An air cylinder takes weight off a robot's vertical drive, and this bracket links it to the lifting plate. The cylinder's axis is vertical, 39 mm in front of the plate's face. Its 47 mm body stands on the bracket, and its 32 mm threaded nose, 32 mm long, points down and takes a nut 41 mm across flats and 8 mm high. The plate offers two 9 mm holes, 25 mm to either side of the axis and level with each other, for screws from behind. The cylinder pulls upward with up to 1.13 kN, when its safety valve opens at 0.9 MPa. Gussets leave 67 mm to either side of the axis, and a motor passes 44 mm in front of it. We build 300 robots a year, one bracket in each.

The pull of 1.13 kN acts 39 mm from the plate, which makes 44 N m at the root. A plain block of S235, 72 mm wide and 20 mm thick, sees 44,000 / (72 × 20² / 6) = 9 MPa there, so it needs no rib. It is milled from flat bar.

Two M8 threads, 16 mm deep, enter the back face at mid-height. The block tips about its upper edge, 10 mm from the screws, so each screw takes about 2.2 kN, well within an M8's preload.

The nose passes a 32.5 mm hole. With 20 mm of thickness, 12 mm of thread remains below for the 8 mm nut. The front ends 30 mm ahead of the axis, 14 mm short of the passing motor, and its corners are rounded to R20.

The part in build123d (millimetres):

```python
"""Cylinder lug."""

from collections import namedtuple
from build123d import *

FRONT = (1, 0, 0)
BACK = (-1, 0, 0)
LEFT = (0, 1, 0)
UP = (0, 0, 1)
CUT = Mode.SUBTRACT
CENTRE = [(0, 0)]


def pairs(us, vs):
    return [(u, v) for u in us for v in vs]


def both(half):
    return -half, half


PITCH = {3: 0.5, 4: 0.7, 5: 0.8, 6: 1, 8: 1.25, 10: 1.5, 12: 1.75, 20: 2.5}
LEAD_IN = 0.5
WALL_X = -166
RIB_H = 30
Guide = namedtuple("Guide", "rail_w rail_h sink screw hole height width length across along thread flange")
GUIDE_25 = Guide(23, 22, 9, 6, 7, 36, 70, 84, 57, 45, 8, 16)
LIFT_RAIL_X = WALL_X + RIB_H
LIFT_X = LIFT_RAIL_X + GUIDE_25.height
LIFT_T = 19
LIFT_FACE = LIFT_X + LIFT_T
CYLINDER_X = -42
CYLINDER_NOSE = 32
LUG_T = 20
LUG_W = 72
LUG_NOSE = 30
LUG_SCREWS = pairs(both(25), [LUG_T / 2])


def spots(out, level, pattern):
    """Places on a face that looks toward out; level is its coordinate, pattern gives the other two."""
    k = [abs(v) for v in out].index(1)
    return [Plane((*p[:k], level, *p[k:]), x_dir=FRONT if k else LEFT, z_dir=out).location for p in pattern]


def block(x, y, z, mode=Mode.ADD):
    with Locations((sum(x) / 2, sum(y) / 2, sum(z) / 2)):
        Box(abs(x[1] - x[0]), abs(y[1] - y[0]), abs(z[1] - z[0]), mode=mode)


def drilled(places, d, depth):
    with Locations(*places):
        Cylinder(d / 2, depth, align=(Align.CENTER, Align.CENTER, Align.MAX), mode=CUT)


def tapped(places, m, depth):
    """A blind thread, with its core hole three pitches deeper."""
    drilled(places, m, depth)
    drilled(places, round(m - PITCH[m] + 0.01, 1), depth + 3 * PITCH[m])


def bored(places, d, depth):
    """A seat with its lead-in."""
    drilled(places, d, depth)
    with Locations(*places):
        Cone(d / 2, d / 2 + LEAD_IN, LEAD_IN, align=(Align.CENTER, Align.CENTER, Align.MAX), mode=CUT)


with BuildPart() as lug:
    block((LIFT_FACE - CYLINDER_X, LUG_NOSE), both(LUG_W / 2), (0, LUG_T))
    fillet(lug.edges().filter_by(Axis.Z).group_by(Axis.X)[-1], 20)
    bored(spots(UP, LUG_T, CENTRE), CYLINDER_NOSE + 0.5, LUG_T)
    tapped(spots(BACK, LIFT_FACE - CYLINDER_X, LUG_SCREWS), 8, 16)

result = lug.part
```
